Design the upright plate of a laser cutter's carriage. It rides on the beam's front rail and is the base of the vertical axis. x is from its middle, z from the beam's underside.

Behind it: two size 25 guide blocks at x ±60, z 77, with M6 threads 35 x 35 mm apart and 8 deep; and the edge of a 20 mm deck plate, centred at z 283.
In front: two 15 mm rails at x ±60, six M4 screws each, pitch 60 about z 234; and ball screw supports 60 mm wide, M6 at x ±23, z 82, 365 and 378. Rails and screw must be parallel. Also in front: a sheet pan below the rails, M4 at x ±98, z 62; and two limit switches at x 90, z 179 and 316, each on two M3 screws, 11 mm apart in height.
On top, at z 442: a motor bracket, M6 at x ±38 and 6 mm dowels at x ±15. At the sides, x ±115: housing walls, M5 at z 127, 212 and 420.

A crash stop throws 2.4 kN sideways, 135 mm ahead of the plate. 200 a year.

Parallelism decides the shape. Two ribs, 2 mm high, are milled on the front in the same set-up as the rail seats. The rails lie against their outer edges, and the screw supports fit between their inner edges, 60.06 mm apart. Nothing has to be lined up by hand.

The plate is 6061-T6, 230 x 395 mm and 25 mm thick. The crash load bends it with 2400 x 0.135 = 324 N·m, about 8 MPa before holes, so strength doesn't set the thickness. The top and side edges need it, since they take M6 and M5 threads and two 6 mm dowels.

The guide blocks' screws have their heads sunk 11.5 mm below the front face. That leaves 13.5 mm under the head, and an M6 x 20 reaches 6.5 mm into the 8 mm thread. Four M6 screws and two dowels fix the deck.

The part in build123d (millimetres):

```python
"""Carriage face."""

from functools import cache
from build123d import *

UP = (0, 0, 1)
LEFT = (-1, 0, 0)
FRONT = (0, -1, 0)
BACK = (0, 1, 0)
CUT = Mode.SUBTRACT
SIDES = (-1, 1)


def row(first, pitch, count):
    return [first + pitch * k for k in range(count)]


def centred(pitch, count, middle=0):
    return row(middle - pitch * (count - 1) / 2, pitch, count)


def pair(half, middle=0):
    return [middle - half, middle + half]


def grid(*axes):
    """All points with these x, y and z; each is a number or a list."""
    xs, ys, zs = (a if isinstance(a, (list, tuple)) else [a] for a in axes)
    return [(x, y, z) for x in xs for y in ys for z in zs]


PITCH = {3: 0.5, 4: 0.7, 5: 0.8, 6: 1, 8: 1.25, 10: 1.5, 12: 1.5, 20: 1.5, 22: 1, 24: 3}
CLEAR = {3: 3.4, 4: 4.5, 5: 5.5, 6: 6.6, 8: 9, 10: 11}
COUNTERBORE = {3: (6.5, 3.5), 4: (8, 4.5), 5: (10, 5.5), 6: (11, 6.5), 8: (15, 8.5), 10: (18, 10.5)}
BEAM_Z = 783
TIP_Z = 817
Z_OVERRUN = 3
Z_RANGE = (-90, 40)  # travel of the vertical slide: 120, and 5 of overtravel at each end
RAIL_PITCH = 60
GUIDE_H = 40
BLOCK_HOLES = 35
SEAT_H = 18
CARRIER_T = 20  # thickness of the deck plate
SWITCH_HOLES = 5.5
SWITCH_EYE = 13
BEAM_H = 215
FRONT_RAIL_Z = 77
DECK_TOP = BEAM_H + SEAT_H + GUIDE_H + CARRIER_T  # top of the carriage's deck
CARRIAGE_HALF = 115
FACE_Y = -65
FACE_T = 25
FACE_Z = (47, 442)
X_BLOCK_X = pair(60)
DECK_SCREWS = grid((-95, -20, 20, 95), FACE_Y, DECK_TOP - CARRIER_T / 2)
PIN_D, PIN_DEPTH, DECK_PINS, MOUNT_PINS = 6, 15, grid(pair(60), FACE_Y, DECK_TOP - CARRIER_T / 2), grid(pair(15), FACE_Y + FACE_T / 2, FACE_Z[1])
Z_RAIL_X = pair(60)
Z_RAIL_Z = 234
Z_RAIL_HOLES = 6
Z_RAIL = 15
Z_BUFFER_L = 40
SUPPORT_W = 60
SUPPORT_HOLES = 23
BK_L = 25
BF_L = 20
RIB_X, RIB_H = (SUPPORT_W / 2 + 0.03, Z_RAIL_X[1] - Z_RAIL / 2), 2  # two ribs of the face: the supports lie between them, the rails against them
MOUNT_SCREW_X = pair(38)
PAN_SCREWS = grid(pair(98), FACE_Y, 62)
HOUSING_SCREW_Y, HOUSING_SCREW_Z = -58, (127, 212, 420)
SLIDE_Z = (95, 356)
NUT_Z = 215
NUT_HOUSING = (52, 40, 40)
NUT_L = 57
NUT_FLANGE = 10
NUT_TOP = TIP_Z - BEAM_Z + NUT_Z + NUT_HOUSING[2] / 2 + NUT_FLANGE
Z_SWITCH_X = 90  # both switches see the slide all through its stroke, and lose it at their end
Z_SWITCH_Z = [TIP_Z - BEAM_Z + edge + end - side * Z_OVERRUN + SWITCH_EYE for edge, end, side in zip(SLIDE_Z[::-1], Z_RANGE, SIDES)]
BK_Z = NUT_TOP + Z_RANGE[1] + Z_BUFFER_L
BF_Z = NUT_TOP - NUT_L + Z_RANGE[0] - Z_BUFFER_L - BF_L


def facing(points, way, lift=0):
    """Places at the points, lifted along the way, with their z pointing that way."""
    return [Plane(Vector(p) + Vector(way) * lift, z_dir=way).location for p in points]


def slab(xs, ys, zs, mode=Mode.ADD):
    """A box between two values on each axis."""
    with Locations(tuple(sum(span) / 2 for span in (xs, ys, zs))):
        Box(*(abs(b - a) for a, b in (xs, ys, zs)), mode=mode)


def drill(points, way, d, depth):
    """Holes into a face that looks that way."""
    with Locations(*facing(points, way)):
        Cylinder(d / 2, depth, align=(Align.CENTER, Align.CENTER, Align.MAX), mode=CUT)


def tap(points, way, m, depth):
    """Blind threads, with the tap drill three pitches deeper."""
    drill(points, way, round(m - PITCH[m], 1), depth + 3 * PITCH[m])
    drill(points, way, m, depth)


def counterbore(points, way, m, depth):
    drill(points, way, CLEAR[m], depth)
    drill(points, way, *COUNTERBORE[m])


def at(points, **moved):
    """The same pattern on another face."""
    return [(moved.get("x", x), moved.get("y", y), moved.get("z", z)) for x, y, z in points]


def outline(points):
    """A sketch through the points; a third number rounds that corner."""
    face = Face(Wire.make_polygon([p[:2] for p in points]))
    for p in points:
        if len(p) == 3 and p[2] > 0:
            face = face.fillet_2d(p[2], [face.vertices().sort_by_distance((p[0], p[1], 0))[0]])
    return face if face.normal_at().Z > 0 else -face


def along_y(section, y0, y1, mode=Mode.ADD):
    """Extrudes a section in x and z."""
    extrude(Plane.XZ.offset(-y0) * section, y1 - y0, dir=BACK, mode=mode)


def window(us, vs, r=5):
    (u0, u1), (v0, v1) = us, vs
    return outline([(u0, v0, r), (u1, v0, r), (u1, v1, r), (u0, v1, r)])


def scale_x(points, side):
    return [(side * x, y, z) for x, y, z in points]


def placed(frame, points):
    return [tuple((frame * Pos(*p)).position) for p in points]


SWITCH_FEET = grid(0, pair(SWITCH_HOLES), 0)
FRONT_BLOCK_SCREWS = grid([x for middle in X_BLOCK_X for x in pair(BLOCK_HOLES / 2, middle)], FACE_Y, pair(BLOCK_HOLES / 2, FRONT_RAIL_Z))
Z_RAIL_SCREWS = grid(Z_RAIL_X, FACE_Y, centred(RAIL_PITCH, Z_RAIL_HOLES, Z_RAIL_Z))
SUPPORT_SCREWS = grid(pair(SUPPORT_HOLES), FACE_Y, (BF_Z + BF_L / 2, *pair(6.5, BK_Z + BK_L / 2)))
Z_SWITCHES = [Plane((Z_SWITCH_X, FACE_Y, z), x_dir=LEFT, z_dir=FRONT).location for z in Z_SWITCH_Z]
MOUNT_SCREWS = grid(MOUNT_SCREW_X, FACE_Y + FACE_T / 2, FACE_Z[1])
HOUSING_SCREWS = grid(CARRIAGE_HALF, HOUSING_SCREW_Y, HOUSING_SCREW_Z)


@cache
def make_carriage_face():
    """Rides on the front rail, and is the base of the Z axis."""
    with BuildPart() as plate:
        along_y(window(pair(CARRIAGE_HALF), FACE_Z, 3), FACE_Y, FACE_Y + FACE_T)
        for side in SIDES:
            slab([side * x for x in RIB_X], (FACE_Y - RIB_H, FACE_Y), FACE_Z)
        drill(at(FRONT_BLOCK_SCREWS, y=FACE_Y - RIB_H), FRONT, COUNTERBORE[6][0], RIB_H + COUNTERBORE[6][1] + FACE_T - CARRIER_T)
        drill(FRONT_BLOCK_SCREWS, FRONT, CLEAR[6], FACE_T)
        counterbore(DECK_SCREWS, FRONT, 6, FACE_T)
        drill(DECK_PINS, FRONT, PIN_D, FACE_T)
        drill(MOUNT_PINS, UP, PIN_D, PIN_DEPTH + 2)
        tap(Z_RAIL_SCREWS + PAN_SCREWS, FRONT, 4, 9)
        tap(SUPPORT_SCREWS, FRONT, 6, 15)
        tap([p for frame in Z_SWITCHES for p in placed(frame, SWITCH_FEET)], FRONT, 3, 10)
        tap(MOUNT_SCREWS, UP, 6, 13)
        for side in SIDES:
            tap(scale_x(HOUSING_SCREWS, side), (side, 0, 0), 5, 11)
    return plate.part


result = make_carriage_face()
```
